A console's black acrylic pane, 175.5 x 417.5 x 4 mm with a film on its back, has to be held 1.8 mm above a painted steel deck by two of these parts, one near each long side. Measured from the pane's left and front edges, the deck runs from 2.5 to 171.5 across and from 1 to 416.5 along, and its left edge is rounded over the first 3 mm. A 78 x 30 display is centred at (58.5, 50.5) and a 46.4 mm button hole at (135.5, 48.5); both must stay clear. The pane weighs 3.4 N, and the console may warm or cool by 20 K. We need 30,000 a year.

The joint has to fill 1.8 mm, hold a light pane and let it grow. Over 417.5 mm and 20 K, acrylic moves about 0.48 mm more than steel, or 0.24 mm at each end. Across a 1.8 mm layer that is 13% shear, which soft foam follows and a hard glue line would resist. So the part is adhesive foam, cut on a steel-rule die.

Each strip is 10 mm wide and 409.5 long, and stops 4 mm inside the pane's front and rear edges. Centred 165.5 mm from the left edge, the right strip passes the button hole by 1.8 mm. The left one, centred at 9 mm, stays 5.5 mm from the display. Its outer 1.5 mm lies over the deck's rounded edge and doesn't bond, which matters little at 3.4 N. Corners of 1 mm radius are less likely to peel than sharp ones.

The model, in CadQuery:

```python
"""Pane tape. X = 0 is the strip's own middle; the pane's front edge lies at Y = 37.5, and the deck's top at Z = 262."""

import cadquery as cq

TOP = 268
PANE = 4
PANE_Y0 = 37.5
PANE_Y1 = 455
MASK_T = 0.2
DECK_Z = 262

MASK_Z = TOP - PANE - MASK_T

result = (
    cq.Workplane("XY", origin=(0, (PANE_Y0 + PANE_Y1) / 2, DECK_Z))
    .rect(10, PANE_Y1 - PANE_Y0 - 8)
    .extrude(MASK_Z - DECK_Z)
    .edges("|Z")
    .fillet(1)
)
```
